Datum: the point where bend axis (y) and tool axis (x) cross.

- The moving centre of a painting robot's wrist. It joins the bend drive to the tool drive and houses a pair of mitre gears in grease.
- Fork prongs: inner faces at y ±44; fork crotch at x −100. With the wrist straight, a zero notch in the top edge of the +y prong, 6 wide, has its round end centred at x 25, z 42.
- Index screw: M4 x 6, on top at x 37, y −20.
- Bend reducer, −y side: output disc 50 across, face at y −28, six M5 threads on 34 mm, a 4 mm pin 17 off axis. Its fixed case, 70 across, ends at y −36.
- Bearing carrier, +y side: spigot 44, flange 62 seated at y 34, four M3 screws on 53 mm.
- Tool drive, front: spigot 44 from x 26, flange 84 square seated at x 46, M5 screws at ±33.
- Gears: 32 mm across, backs 25 from the datum.
- Bend torque: 22 N m held, 57 at peak.
- 200 a year, painted surroundings.

Three sides of this small piece are joints with close bores, so a casting would save little machining. It is milled from a 6061 block.

The body is 84 mm wide, which leaves 2 mm to each prong. Its back is rounded by 42 mm about the bend axis, removing corners that hold no screw and could catch a sleeve.

A 44 mm bore from the +y side makes the gear room and centres the bearing carrier. It stops at a 6 mm web, and the reducer's output bolts to the other side of that web. The bore is wide enough for those screw heads: 34 + 8.5 = 42.5 mm. At peak each M5 passes 57 / 0.017 / 6 = 560 N, which its clamping friction carries.

A second 44 mm bore at the front centres the tool drive. Both bores have a chamfer for an O-ring. The screw and pin holes go through the web into the grease, so the reducer's output face is laid with liquid gasket. Two M6 ports, below and behind, let grease in and out. A 72 mm recess, 8 deep, clears the fixed reducer case.

The part in build123d (millimetres):

```python
"""Wrist body."""

import math
from build123d import *

STOCK = 3  # metal to be faced off, where a call gives no other figure
MARK_W = 6  # zero marks: a notch on each side of a joint, and a key of this width drops into both at zero
PITCH = {3: 0.5, 4: 0.7, 5: 0.8, 6: 1, 8: 1.25, 10: 1.5, 12: 1.75, 16: 2, 32: 1.5}
CLEAR = {3: 3.4, 4: 4.5, 5: 5.5, 6: 6.6, 8: 9, 10: 11, 12: 13.5, 16: 18}
WRIST_RING = (44, 1)
CORNER = 1.4
DRILL_POINT = math.tan(math.radians(20))


def polar(r, angle, at=(0, 0)):
    return at[0] + r * math.cos(math.radians(angle)), at[1] + r * math.sin(math.radians(angle))


def circle_of(count, d, start=0, at=(0, 0)):
    return [polar(d / 2, start + 360 * k / count, at) for k in range(count)]


def grid(us, vs):
    return [(u, v) for u in us for v in vs]


def box(u0, u1, v0, v1, r=0):
    return [(u0, v0, r), (u1, v0, r), (u1, v1, r), (u0, v1, r)]


def square(side, r=0):
    return box(-side / 2, side / 2, -side / 2, side / 2, r)


J5_INDEX = (37, -20)
PRONG_BORE = 70
J5_MARK = (25, 42)
WRIST_HALF, WRIST_FRONT = 42, 46
J5_OUT_D, J5_OUT_Y, WRIST_WEB_Y, J5_OUT_SCREWS = 50, -28, -22, circle_of(6, 34)
J5_DOWEL = (4, (0, 17))
SEAT_PILOT, SEAT_FLANGE, SEAT_Y, SEAT_SCREWS = 44, 62, 34, circle_of(4, 53, 45)
INNER_BEARING = 26
NOSE_SCREWS = grid((-33, 33), (-33, 33))


def top(z):
    return Plane((0, 0, z), (1, 0, 0), (0, 0, 1))


def under(z):
    return Plane((0, 0, z), (1, 0, 0), (0, 0, -1))


def far(y):
    return Plane((0, y, 0), (1, 0, 0), (0, 1, 0))


def near(y):
    return Plane((0, y, 0), (1, 0, 0), (0, -1, 0))


def front(x):
    return Plane((x, 0, 0), (0, 1, 0), (1, 0, 0))


def rear(x):
    return Plane((x, 0, 0), (0, 1, 0), (-1, 0, 0))


ACROSS = {"x": front, "y": far, "z": top}
CUT = Mode.SUBTRACT


def point_on(plane, u, v):
    flip = -1 if plane.y_dir.Y + plane.y_dir.Z < 0 else 1
    return plane.origin + plane.x_dir * u + plane.y_dir * (v * flip)


def places(plane, points=((0, 0),)):
    return [Plane(point_on(plane, *p), plane.x_dir, plane.z_dir).location for p in points]


def outline(plane, corners, inset=0.0):
    """A polygon of (u, v, radius) corners with its corners rounded, drawn in by inset."""
    points = [Vector(c[0], c[1]) for c in corners]
    turn = math.copysign(1, sum(a.cross(b).Z for a, b in zip(points, points[1:] + points[:1])))
    bends = []
    for k, p in enumerate(points):
        a, b = (p - points[k - 1]).normalized(), (points[(k + 1) % len(points)] - p).normalized()
        angle = math.atan2(a.cross(b).Z, a.dot(b))
        inward = Vector(-a.Y - b.Y, a.X + b.X).normalized() * turn
        side = math.copysign(1, angle) * turn
        p = p + inward * (inset / math.cos(angle / 2))
        r = max(corners[k][2] - inset * side, 1) if corners[k][2] else 0
        reach = r * abs(math.tan(angle / 2))
        bends.append([point_on(plane, q.X, q.Y) for q in (p - a * reach, p + inward * (side * r * (1 / math.cos(angle / 2) - 1)), p + b * reach)])
    edges = []
    for bend, following in zip(bends, bends[1:] + bends[:1]):
        if (bend[0] - bend[2]).length > 1e-6:
            edges.append(Edge.make_three_point_arc(*bend))
        if (bend[2] - following[0]).length > 1e-6:
            edges.append(Edge.make_line(bend[2], following[0]))
    return Face(Wire(edges))


def stadium(u0, u1, r):
    return box(u0 - r, u1 + r, -r, r, r)


def block(axis, corners, start, end, mode=Mode.ADD):
    """An outline, extruded along an axis."""
    plane = ACROSS[axis](start)
    extrude(outline(plane, corners), end - start, dir=plane.z_dir, mode=mode)


def round_solid(place, profile):
    """A profile of (r, h) or (r, h, radius) corners, revolved about the z of a place."""
    section = outline(near(0), [(*p, 0)[:3] for p in profile])
    return Solid.revolve(section, 360, Axis.Z).moved(place)


FEATURES = []


def note(kind, name, plane, **sizes):
    FEATURES.append(dict(kind=kind, name=name, plane=plane, **sizes))


def faced(name, plane, stock=STOCK):
    """Everything beyond the plane is milled off."""
    note("face", name, plane, stock=stock)
    extrude(outline(plane, square(2600)), 30, dir=plane.z_dir, mode=CUT)


def profiled(name, plane, corners, depth):
    """What lies outside an outline is milled away, to a depth."""
    floor = outline(plane.offset(-depth), corners)
    note("profile", name, plane.offset(-depth), corners=corners, height=depth)
    extrude(outline(plane.offset(-depth), square(600)) - floor, depth, dir=plane.z_dir, mode=CUT)


def bore(name, plane, d, depth, at=((0, 0),), cored=0, stock=0, lead=0, fit=False, island=0, to_size=None):
    """A round seat from stock above the plane to depth below it. cored: the opening that is there already; island: a diameter left standing;
    to_size: how deep the boring head goes, if not that depth."""
    note("bore", name, plane, d=d, depth=depth, at=[point_on(plane, *p) for p in at], cored=cored, stock=stock, lead=lead, fit=fit, island=island, to_size=depth if to_size is None else to_size)
    mouth = [(d / 2, -lead), (d / 2 + lead, 0)] + [(d / 2, 0)] * bool(stock) if lead else []
    profile = [(island / 2, -depth), (d / 2, -depth), *mouth, *([(d / 2, stock)] if stock or not lead else []), (island / 2, stock)]
    add([round_solid(p, profile) for p in places(plane, at)], mode=CUT)


def hole_profile(d, depth, above, sunk=None):
    mouth = [(sunk[0] / 2, above), (sunk[0] / 2, -sunk[1]), (d / 2, -sunk[1])] if sunk else [(d / 2, above)]
    return [(0, above), *mouth, (d / 2, -depth)]


def drilled(name, plane, at, d, depth, sunk=None, above=0, reamed=False, blind=False):
    """Holes; sunk is a counterbore's (diameter, depth); above: how far rough metal may stand over the plane."""
    note("drill", name, plane, at=[point_on(plane, *p) for p in at], d=d, depth=depth, sunk=sunk, above=above, reamed=reamed, blind=blind)
    end = [(d / 2 - 0.1, -depth), (d / 2 - 0.1, -depth - 1), (0, -depth - 1 - (d / 2 - 0.1) * DRILL_POINT)] if reamed and blind else [(0, -depth - d / 2 * DRILL_POINT * blind)]
    add([round_solid(p, hole_profile(d, depth, above, sunk) + end) for p in places(plane, at)], mode=CUT)


def tapped(name, plane, at, m, depth, through=False, sunk=None, above=0, way=0):
    """Metric threads, at their major diameter; a blind one is drilled 2.5 pitches deeper, a port as deep as its way."""
    core, deep = round(m - PITCH[m] + 0.01, 1), way or depth + (0 if through else 2.5 * PITCH[m])
    note("tap", name, plane, at=[point_on(plane, *p) for p in at], m=m, pitch=PITCH[m], d=core, depth=depth, deep=deep, through=through, sunk=sunk, above=above)
    end = [(0, -depth)] if through else [(core / 2, -depth), (core / 2, -deep), (0, -deep - core / 2 * DRILL_POINT)]
    add([round_solid(p, hole_profile(m, depth, above, sunk) + end) for p in places(plane, at)], mode=CUT)


def notch(end, angle, run, width=MARK_W):
    """The outline of a zero mark: it runs out at that angle from the middle of its round end."""
    return [(*polar(v, angle + 90, polar(u, angle, end)), r) for u, v, r in stadium(0, run, width / 2)]


def zero_mark(name, plane, end, angle, depth, run=8, width=MARK_W):
    floor = plane.offset(-depth)
    note("mark", name, floor, at=[point_on(floor, *p) for p in (polar(run, angle, end), end)], width=width, height=depth)
    extrude(outline(floor, notch(end, angle, run, width)), depth, dir=plane.z_dir, mode=CUT)


h = WRIST_HALF
with BuildPart() as body:
    block("y", box(-h - 2, WRIST_FRONT + 2, -h - 2, h + 2), -h - 2, h + 2)
    faced("bearing side", far(h), 2)
    profiled("outline", far(h), [(WRIST_FRONT, -h, 3), (WRIST_FRONT, h, 3), (-h, h, h), (-h, -h, h)], 2 * h + 0.5)
    bore("seat flange room", far(h), SEAT_FLANGE + 0.5, h - SEAT_Y)
    bore("gear room", far(SEAT_Y), SEAT_PILOT, SEAT_Y - WRIST_WEB_Y, lead=CORNER * WRIST_RING[1], fit=True)
    tapped("seat threads", far(SEAT_Y), SEAT_SCREWS, 3, 7)
    zero_mark("J5 zero mark", far(h), J5_MARK, 90, 14)
    faced("reducer side", near(-h), 7)
    bore("reducer room", near(-h), PRONG_BORE + 2, 8)
    bore("J5 output pilot", near(8 - h), J5_OUT_D, J5_OUT_Y + h - 8, lead=0.5, fit=True)
    drilled("J5 screw holes", near(J5_OUT_Y), J5_OUT_SCREWS, CLEAR[5], WRIST_WEB_Y - J5_OUT_Y)
    drilled("J5 dowel hole", near(J5_OUT_Y), [J5_DOWEL[1]], J5_DOWEL[0], WRIST_WEB_Y - J5_OUT_Y + 1, reamed=True)
    bore("nose pilot", front(WRIST_FRONT), SEAT_PILOT, WRIST_FRONT - INNER_BEARING + 1, lead=CORNER * WRIST_RING[1], fit=True)
    bore("bevel way", front(INNER_BEARING - 1), 36, 14)
    tapped("nose threads", front(WRIST_FRONT), NOSE_SCREWS, 5, 12)
    for plane in (under(-h), rear(-h)):  # grease in and out
        tapped("grease ports", plane, [(0, 0)], 6, 8, way=h - SEAT_PILOT / 2 + 1)
    tapped("index thread", top(h), [J5_INDEX], 4, 8)

result = body.part
```
